- One layer of a 35 mm stack that carries eight coils and pulls a toothed rotor round. Datum: the rotor's axis.
- Rotor: 47.82 mm across, 50 teeth with 1.2 mm tips; air gap 0.09 mm. The same bore centres both end bells.
- Coils: eight, 45° apart, wound in place by a needle from the bore. Each fills up to 8.8 mm either side of its pole's centreline, from 28 to 36 mm from the axis, over a 1.35 mm plastic lining.
- Outside: within an 86 mm square; 10 mm bolt heads pass at (±34.8, ±34.8) mm.
- Four M4 screws pass at (24.5, 38) mm and its quarter turns.
- The field alternates at 833 Hz at 1,000 rpm.
- Strip thickness varies across its width, yet the stack's faces must be parallel. The stack must hold together before winding.
- 2,070,000 a year.

At 833 Hz solid iron would heat from eddy currents, so the stack is made of 0.5 mm electrical steel. Two million sheets a year call for a progressive die.

A pole spans 6.25 rotor pitches. Six teeth fit, with 1.2 mm tips and a 2.5 mm opening left for the needle. The grooves are 1.8 mm wide and 1.2 mm deep, and narrow toward their roots, which gives the teeth broader feet.

Poles are 8 mm wide. Their flux divides behind them, so each way needs 4 mm of iron. The slot bottom at 77 mm diameter leaves 4.8 mm beside the pole.

A notch 0.5 mm deep is cut in two opposite sides only. It shows that each sheet has been turned a quarter turn from the one before, which evens out the strip's thickness. Eight half-shear pegs, 2 mm across behind the poles, lock each sheet to the next. Eight 4.5 mm holes lie in the corner lobes; four take the screws.

The part in CadQuery (millimetres):

```python
"""Stator sheet."""

import math
import cadquery as cq

FRAME = 86
NOTCH_AT, LOBE_R = 29.5, 5
TIE_X, TIE_Y = NOTCH_AT - LOBE_R, FRAME / 2 - LOBE_R
TIE_HOLE_D = 4.5
SHEET_T = 0.5
MARK_W, MARK_DEPTH = 3, 0.5  # witness notch in two sides of the stator sheet
POLES, POLE_TEETH, ROTOR_TEETH = 8, 6, 50
BORE_D, SHOE_D, SLOT_D = 48, 54, 77
POLE_W, OPENING_W, SLOT_R = 8, 2.5, 0.8
GROOVE_W, GROOVE_DEPTH, GROOVE_FLANK = 1.8, 1.2, 15  # between the teeth of stator and rotor, which widen toward their roots
PEG_D, PEG_H, PEG_GRIP, STATOR_PEG_CIRCLE = 2, 0.25, 0.02, 78  # half-shear interlocks
TOOTH_PITCH = 360 / ROTOR_TEETH
TIES = [(TIE_X, TIE_Y), (-TIE_Y, TIE_X), (-TIE_X, -TIE_Y), (TIE_Y, -TIE_X)]
SPARE_LOBES = [(y, x) for x, y in TIES]
POLE_ANGLES = [360 / POLES * k - 90 for k in range(POLES)]
SLOT_ANGLE = 180 / POLES


def tan(degrees):
    return math.tan(math.radians(degrees))


def polar(radius, degrees):
    return radius * math.cos(math.radians(degrees)), radius * math.sin(math.radians(degrees))


def body_outline():
    """The square with its corners notched for the heads of the mounting bolts."""
    return (
        cq.Workplane("XY")
        .rect(FRAME, 2 * NOTCH_AT)
        .extrude(SHEET_T)
        .union(cq.Workplane("XY").rect(2 * NOTCH_AT, FRAME).extrude(SHEET_T))
        .edges("|Z")
        .fillet(LOBE_R)
    )


def winding_slots():
    """The eight slots between the poles."""
    poles = (
        cq.Workplane("XY")
        .polarArray((SLOT_D + SHOE_D) / 4, 0, 360, POLES)
        .rect(SLOT_D - SHOE_D, POLE_W)
        .extrude(SHEET_T)
    )
    return (
        cq.Workplane("XY")
        .circle(SLOT_D / 2)
        .circle(SHOE_D / 2)
        .extrude(SHEET_T)
        .cut(poles)
        .edges("|Z")
        .fillet(SLOT_R)
    )


def stator_groove():
    """The gap between two teeth of a pole."""
    root, mouth = BORE_D / 2 + GROOVE_DEPTH, BORE_D / 2 - GROOVE_DEPTH
    lean = GROOVE_DEPTH * tan(GROOVE_FLANK)
    return (
        cq.Workplane("XY")
        .polyline([(mouth, -lean - GROOVE_W / 2), (root, lean - GROOVE_W / 2), (root, GROOVE_W / 2 - lean), (mouth, lean + GROOVE_W / 2)])
        .close()
        .extrude(SHEET_T)
    )


GROOVE_ANGLES = [pole + TOOTH_PITCH * (k - (POLE_TEETH - 2) / 2) for pole in POLE_ANGLES for k in range(POLE_TEETH - 1)]
STATOR_PEGS = [polar(STATOR_PEG_CIRCLE / 2, pole) for pole in POLE_ANGLES]


def stator_rim():
    """The sheet's outside."""
    marks = (
        cq.Workplane("XY")
        .pushPoints([(FRAME / 2, 0), (-FRAME / 2, 0)])
        .rect(2 * MARK_DEPTH, MARK_W)
        .extrude(SHEET_T)
    )
    return body_outline().cut(marks)


bore = cq.Workplane("XY").circle(BORE_D / 2).extrude(SHEET_T)
openings = (
    cq.Workplane("XY")
    .polarArray((BORE_D + SHOE_D) / 4, SLOT_ANGLE, 360, POLES)
    .rect(SHOE_D - BORE_D, OPENING_W)
    .extrude(SHEET_T)
)
groove = stator_groove().val()
grooves = (
    cq.Workplane("XY")
    .pushPoints([cq.Location((0, 0, 0), (0, 0, 1), angle) for angle in GROOVE_ANGLES])
    .eachpoint(lambda loc: groove.moved(loc))
)
tie_holes = cq.Workplane("XY").pushPoints(TIES + SPARE_LOBES).circle(TIE_HOLE_D / 2).extrude(SHEET_T)

peg_sockets = cq.Workplane("XY").pushPoints(STATOR_PEGS).circle(PEG_D / 2).extrude(PEG_H)
pegs = (
    cq.Workplane("XY", origin=(0, 0, SHEET_T))
    .pushPoints(STATOR_PEGS)
    .circle((PEG_D + PEG_GRIP) / 2)
    .extrude(PEG_H)
)

result = (
    stator_rim()
    .cut(winding_slots())
    .cut(bore)
    .cut(openings)
    .cut(grooves)
    .cut(tie_holes)
    .cut(peg_sockets)
    .union(pegs)
)
```
